This forearm joins a toy's elbow to its pen and carries the pen's lift. Datum: pen axis at the underside, z up, x to the elbow, mm.

- Pen: an 11.8 sleeve locks in from below, up to z 6.5, by a window at 246 degrees, top z 2.6. A 9.65 holder slides in it and above. The holder's finger and spring seat reach to x 8, between y -0.9 and 5.5; the finger rides on the cam, down to z 2.2.
- Lift: a 10.8 cam turns at x 12.5, foot z 1.3. Its motor is held in a cover that sits at z 13.3, and beyond x 19.9 at z 12.1; 2.2 screw from below at (23.6, 3.5), into the cover's boss, which ends at z 4.3.
- Elbow, x 75: upper arm's face z -0.3, its 8 thrust ring z -0.1; 6 pin, drafted to 6.4 at its 13.2 cap, underside z 12.8. An 11 spring presses down from it with 1 N.
- A lead of four 0.5 cores winds round the pin below z 3.2, then runs to the lift. Its 5 x 2.8 plug must pass. A 5 x 1.1 strip covers x 26.4 to 68.9; its tab closes the plug's window, and the lift cover's screw clamps its ear, z 2 to 3.1.

Nib drag: 0.07 N, 40 below. 24,000 yearly.

Pen seat, cam room and elbow bearing need fixed distances, so they are one ABS injection moulding.

A 14.2 mm ring grips the sleeve in a close bore that is straight for its last 2.8 mm. Two slits free a tongue in the ring, whose 0.45 mm barb snaps into the sleeve's window, so no extra fastener is needed. Above the sleeve the bore guides the holder.

The ring runs into a housing 13.3 mm high, 12.1 mm beyond x 19.9, which holds the cam. Its walls taper from 1.3 mm at the floor to 1.0 mm at the rim. A pip under the cam limits how far it can drop. A curved gusset leads down to a beam 8 mm wide and under 6 mm deep.

The lead lies in an open channel, 4.4 mm wide and 2.7 mm deep, with a rebate for the strip. A window of about 5.6 x 3 mm passes the finished plug.

The 16.4 mm barrel has a groove for the wound lead, a bearing tube for the pin and a floor at z 4.4 for the spring. That spring resists the drag's 2.8 N mm.

CAD program (build123d, mm):

```python
"""Right forearm."""

import math
from build123d import *

CUT = Mode.SUBTRACT
PLATE = 2.0
THIN = 1.2
DRAFT = 1.0
RIB_DRAFT = 0.7
LAND = 2.8
PLAY = 0.2
PIVOT_PLAY = 0.15
SNUG = 0.04
SMALL, LARGE = 2.2, 2.6  # tapping screws
CLEAR = {SMALL: 2.5, LARGE: 2.9}
WELL = {SMALL: 4.8, LARGE: 5.5}
WELL_WALL = 1.3
LINK = 75
ELBOW_GAP = 0.3
LINK_PARTING, BEAM_STEP = 1.2, 0.1
END_PLAY = 0.1
WIRE_WAY, WIRE_DEPTH, LOOP_DEPTH, LID_W, LID_T = 4.4, 2.7, 3.2, 5.2, 1.1
FOREARM_LID = (26.3, LINK - 6)
ARM_CELLS = 4
LEAD_PORT = (21.7, 27.3, -2.8, 0.2)  # from x to x, from y to y: it passes the lift motor's plug
BARREL_D = 16.4
RIGHT_BARREL_H = 14.4
CAP_D = 13.2
CAP_T = 1.6
PIN_D = 6
PIN_SOCKET = 2.2
BARREL_FLOOR = LOOP_DEPTH + THIN
FOREARM_W = 8
RIGHT_FOREARM_H = 5.9
SLIT = 1
RING_D, BLOCK_H, TONGUE_TIP, TONGUE_H, TONGUE_ANGLE, TONGUE_SPREAD = 14.2, 13.3, 1.2, 7.9, 246, 0.37
POCKET_END, STEP_END, STEP_FRONT = 19.4, 28.6, 4.2
SLEEVE_D = 11.8
SLEEVE_BORE = 9.9
SLEEVE_SEAT = 6.5
TONGUE_BARB = 0.45
BARB_H = 1.1
BARB_Z = 2.4
CAM_X = 12.5
CAM_D = 10.8
CAM_FOOT = 1.3
CAM_LOW = 2.2
FINGER_R = 0.9
BOX_SCREW = (23.6, 3.5)
BOX_SCREW_SEAT = 2
BOX_SCREW_Z = 4.3
LID_NECK = (1.1, 3.3)
POCKET_FROM = CAM_X - CAM_D / 2 - 0.45


def slope(length, angle=DRAFT):
    return abs(length) * math.tan(math.radians(angle))


def taper(d0, z0, d1, z1):
    """A cone or cylinder about z, d0 across at z0 and d1 at z1."""
    plane = Plane((0, 0, z0), x_dir=(1, 0, 0), z_dir=(0, 0, z1 - z0))
    return Solid.make_cylinder(d0 / 2, abs(z1 - z0), plane) if d0 == d1 else Solid.make_cone(d0 / 2, d1 / 2, abs(z1 - z0), plane)


def rod(d, z0, z1):
    return taper(d, z0, d, z1)


def boss(d, root, tip):
    """A drafted boss or core pin, d across at its tip."""
    return taper(d + 2 * slope(tip - root, RIB_DRAFT), root, d, tip)


def seat(d, mouth, floor):
    """The bore of a press fit: a lead-in, a drafted length, and the straight land at its floor."""
    way = math.copysign(1, floor - mouth)
    start, land = mouth + 0.3 * way, floor - LAND * way
    wide = d + 2 * slope(land - start, RIB_DRAFT)
    return rod(d, land, floor).fuse(taper(wide, start, d, land), taper(wide + 0.5, mouth, wide, start))


def well(screw, root, tip):
    """The outside of a screw well."""
    return boss(WELL[screw] + 2 * WELL_WALL, root, tip)


def well_bore(screw, mouth, tip, floor=PLATE):
    """The inside of a screw well, with the clearance hole through its floor."""
    step = tip - math.copysign(floor, tip - mouth)
    return boss(WELL[screw], mouth, step).fuse(rod(CLEAR[screw], step, tip))


def block(x0, x1, y0, y1, z0, z1):
    return Solid.make_box(x1 - x0, y1 - y0, z1 - z0, Plane((x0, y0, z0)))


def rib(x0, x1, y0, y1, root, tip, angle=RIB_DRAFT):
    """A rib or steel blade that narrows from its root."""
    ends = [Wire.make_rect(x1 - x0 - 2 * s, y1 - y0 - 2 * s, Plane(((x0 + x1) / 2, (y0 + y1) / 2, z))) for s, z in ((0, root), (slope(tip - root, angle), tip))]
    return Solid.make_loft(ends, ruled=True)


def beam_section(x, width, z0, z1, parting, r0, r1):
    """A link's section at x: widest at the parting, with corners r0 at z0 and r1 at z1."""
    low, high = width / 2 - slope(parting - z0, 2), width / 2 - slope(z1 - parting, 2)
    with BuildSketch(Plane.YZ.offset(x), mode=Mode.PRIVATE) as section:
        Polygon((-low, z0), (low, z0), (width / 2, parting), (high, z1), (-high, z1), (-width / 2, parting), align=None)
        fillet(section.vertices().group_by(Axis.Y)[0], r0)
        fillet(section.vertices().group_by(Axis.Y)[-1], r1)
    return section.sketch


def cored_cells(start, end, count, mouth, floor):
    """The pockets between a link's cross ribs."""
    pitch = (end - start + THIN) / count
    return [rib(start + k * pitch, start + (k + 1) * pitch - THIN, -WIRE_WAY / 2 + 0.1, WIRE_WAY / 2 - 0.1, mouth, floor, DRAFT) for k in range(count)]


def lid_rebate(span):
    return block(*span, -LID_W / 2, LID_W / 2, 0, BEAM_STEP + LID_T)


def barrel(height, parting):
    """A forearm's elbow barrel, solid; z = 0 faces the upper arm."""
    r = BARREL_D / 2
    with BuildPart(mode=Mode.PRIVATE) as solid:
        with BuildSketch(Plane.XZ) as half:
            Polygon((0, 0), (r - 0.15, 0), (r, parting), (r - slope(height - parting, RIB_DRAFT), height), (0, height), align=None)
            fillet([v for v in half.vertices() if v.X > 1 and v.Y != parting], 0.8)
        revolve(axis=Axis.Z)
    return solid.part.moved(Location((LINK, 0, 0)))


def barrel_rooms(height):
    """Groove for the lead's coil, bearing bore, and the cored room under the pin's cap"""
    floor, thrust, wall = BARREL_FLOOR, height - CAP_T - PLAY / 2, CAP_D / 2 + PLAY
    bore = (PIN_D + PIVOT_PLAY) / 2 + slope(PIN_SOCKET + ELBOW_GAP, RIB_DRAFT)
    wide = bore + slope(thrust - 0.3, RIB_DRAFT)
    tube = wide + THIN
    with BuildPart(mode=Mode.PRIVATE) as rooms:
        with BuildSketch(Plane.XZ):
            Polygon((bore + 1.05, 0), (wall - 0.1, 0), (wall - 0.15, LOOP_DEPTH), (bore + 1.15, LOOP_DEPTH), align=None)
            Polygon((0, 0), (bore, 0), (wide, thrust - 0.3), (wide + 0.3, thrust), (tube, thrust), (tube + slope(thrust - floor), floor),
                    (wall - slope(height - floor), floor), (wall, height), (0, height), align=None)
        revolve(axis=Axis.Z)
    return rooms.part.moved(Location((LINK, 0, 0)))


def tongue_slits(radius, angle, foot, top):
    """The two slits that free a spring tongue in a tube's wall."""
    gap = radius * TONGUE_SPREAD
    return [rib(radius - 3.2, radius + 0.3, y - SLIT / 2 - 0.08, y + SLIT / 2 + 0.08, foot, top).rotate(Axis.Z, angle) for y in (-gap, gap)]


def tongue_gap(radius, tip, foot):
    """What the wall lacks below a tongue's tip."""
    half = radius * TONGUE_SPREAD + SLIT / 2 + 0.2
    return rib(radius - 3.3, radius + 0.4, -half, half, foot, tip).rotate(Axis.Z, TONGUE_ANGLE)


def finger_way(foot, top):
    """The way of the holder's finger and spring seat through the ring into the housing"""
    with BuildPart(mode=Mode.PRIVATE) as way:
        with BuildSketch(Plane.XY.offset(top)):
            with Locations((3.2, -FINGER_R - 0.35)):
                Rectangle(5.6, 7.1, align=Align.MIN)
        extrude(amount=foot - top, taper=RIB_DRAFT)
    return way.part


def barb_window():
    """The groove down the ring's bore that thins the tongue, and through which the mould forms its barb"""
    half = RING_D / 2 * TONGUE_SPREAD
    way = boss(SLEEVE_D + 0.06, BLOCK_H, BARB_Z) & rib(SLEEVE_BORE / 2 - 1.5, RING_D, -half, half, BLOCK_H, BARB_Z)
    return way.rotate(Axis.Z, TONGUE_ANGLE)


def barb(root, catch, tip, width, angle):
    """A barb on a round wall at radius root, reaching to radius tip; it catches upward at height catch"""
    back = root + math.copysign(0.3, root - tip)
    with BuildPart(mode=Mode.PRIVATE) as solid:
        with BuildSketch(Plane.XZ):
            Polygon((back, catch), (tip, catch), (tip, catch - 0.3), (root, catch - BARB_H), (back, catch - BARB_H), align=None)
        revolve(axis=Axis.Z)
        add(block(0, RING_D, -width / 2, width / 2, catch - BARB_H, catch), mode=Mode.INTERSECT)
    return solid.part.rotate(Axis.Z, angle)


def housing_outline(inset):
    """Plan of the lift housing on the right forearm."""
    half = RING_D / 2 - inset
    with BuildSketch(mode=Mode.PRIVATE) as plan:
        Polygon((0, -half), (POCKET_END - inset, -half), (POCKET_END - inset, -STEP_FRONT + inset),
                (STEP_END - inset, -STEP_FRONT + inset), (STEP_END - inset, half), (0, half), align=None)
        fillet(plan.vertices().sort_by_distance((POCKET_END, -half, 0))[0], 2.4 - inset)
        fillet(plan.vertices().sort_by_distance((POCKET_END - inset, -STEP_FRONT + inset, 0))[0], 0.4)
        fillet(plan.vertices().sort_by_distance((STEP_END, half, 0))[0], 2.4 - inset)
        fillet(plan.vertices().sort_by_distance((STEP_END, -STEP_FRONT, 0))[0], 0.5)
    return plan.sketch


def lead_port():
    """The window in the housing's floor that the plug goes through, and the open slot from there to the channel that the lead is laid in"""
    start, end, front, back = LEAD_PORT
    return rib(start, STEP_END + 1.4, front, back, 0, BOX_SCREW_Z) - block(end, LINK, -RING_D, RING_D, WIRE_DEPTH + 0.6, BLOCK_H)


ring_r, step_top = RING_D / 2, BLOCK_H - THIN
with BuildPart() as arm:
    with BuildSketch():
        add(housing_outline(0))
        Circle(ring_r)
    extrude(amount=BLOCK_H, taper=RIB_DRAFT)
    add(block(POCKET_END + 0.5, STEP_END + 1, -ring_r, ring_r, step_top, BLOCK_H), mode=CUT)
    extrude(beam_section(STEP_END - 2, FOREARM_W, BEAM_STEP, RIGHT_FOREARM_H, LINK_PARTING, 0.9, 2.2), amount=LINK - STEP_END - 3)
    # The sweep from the housing down to the beam
    with BuildPart(mode=Mode.PRIVATE) as gusset:
        with BuildSketch(Plane.XZ):
            with BuildLine():
                Polyline((STEP_END + 9, 2.4), (STEP_END - 0.9, 2.4), (STEP_END - 0.9, step_top - 0.4), (STEP_END - 0.1, step_top - 0.4))
                Spline((STEP_END - 0.1, step_top - 0.4), (STEP_END + 1.8, RIGHT_FOREARM_H + 0.6), (STEP_END + 9, 2.4), tangents=[(0.1, -1), (1, -0.35)])
            make_face()
        extrude(amount=FOREARM_W, both=True)
        add(rib(0, LINK, 0.15 - FOREARM_W / 2, FOREARM_W / 2 - 0.15, 0, BLOCK_H), mode=Mode.INTERSECT)
    add(gusset.part)
    add(barrel(RIGHT_BARREL_H, LINK_PARTING))
    add(barrel_rooms(RIGHT_BARREL_H), mode=CUT)
    # Seat of the sleeve, guide of the holder, and the tongue that latches the sleeve
    add(seat(SLEEVE_D - SNUG, 0, SLEEVE_SEAT), mode=CUT)
    add(boss(SLEEVE_BORE, BLOCK_H, SLEEVE_SEAT), mode=CUT)
    add(barb(SLEEVE_D / 2 + 0.05, BARB_Z, SLEEVE_D / 2 - TONGUE_BARB, RING_D * TONGUE_SPREAD, TONGUE_ANGLE))
    add([*tongue_slits(ring_r, TONGUE_ANGLE, 0, TONGUE_H), tongue_gap(ring_r, TONGUE_TIP, 0), barb_window()], mode=CUT)
    # Pocket for the cam and the lead; a pip under the cam's middle keeps the motor from ever leaving its seat
    with BuildSketch(Plane.XY.offset(BLOCK_H)):
        add(housing_outline(THIN))
        Rectangle(2 * POCKET_FROM, RING_D, mode=CUT)
    extrude(amount=CAM_FOOT - 0.3 - BLOCK_H, taper=RIB_DRAFT, mode=CUT)
    with Locations((CAM_X, 0)):
        add(taper(2.4, CAM_FOOT - 0.3, 1.6, CAM_FOOT - END_PLAY))
    add(finger_way(CAM_LOW, BLOCK_H), mode=CUT)
    # Well of the screw that holds the lift's cover and the strip's ear
    add(rib(BOX_SCREW[0], STEP_END - 1, LID_NECK[0] - 1, ring_r - 0.6, CAM_FOOT - 0.5, BOX_SCREW_Z))
    with Locations(BOX_SCREW):
        add(well(SMALL, CAM_FOOT - 0.5, BOX_SCREW_Z) & block(-5, 5, -5, ring_r - BOX_SCREW[1] - 0.6, 0, BLOCK_H))
        add(well_bore(SMALL, 0, BOX_SCREW_Z, BOX_SCREW_Z - BOX_SCREW_SEAT - LID_T), mode=CUT)
    add(rib(BOX_SCREW[0], FOREARM_LID[0] + LID_T + 2 * PLAY, LID_NECK[0], LID_NECK[1] + 0.1, 0, BOX_SCREW_SEAT + LID_T), mode=CUT)
    # Channel for the lead
    add(rib(STEP_END + 0.2, LINK - 5.6, -WIRE_WAY / 2, WIRE_WAY / 2, 0, WIRE_DEPTH), mode=CUT)
    add(lead_port(), mode=CUT)
    add(cored_cells(STEP_END + 2.6, LINK - BARREL_D / 2 - 0.5, ARM_CELLS - 1, WIRE_DEPTH, RIGHT_FOREARM_H - PLATE), mode=CUT)
    add(lid_rebate(FOREARM_LID), mode=CUT)

result = arm.part
```
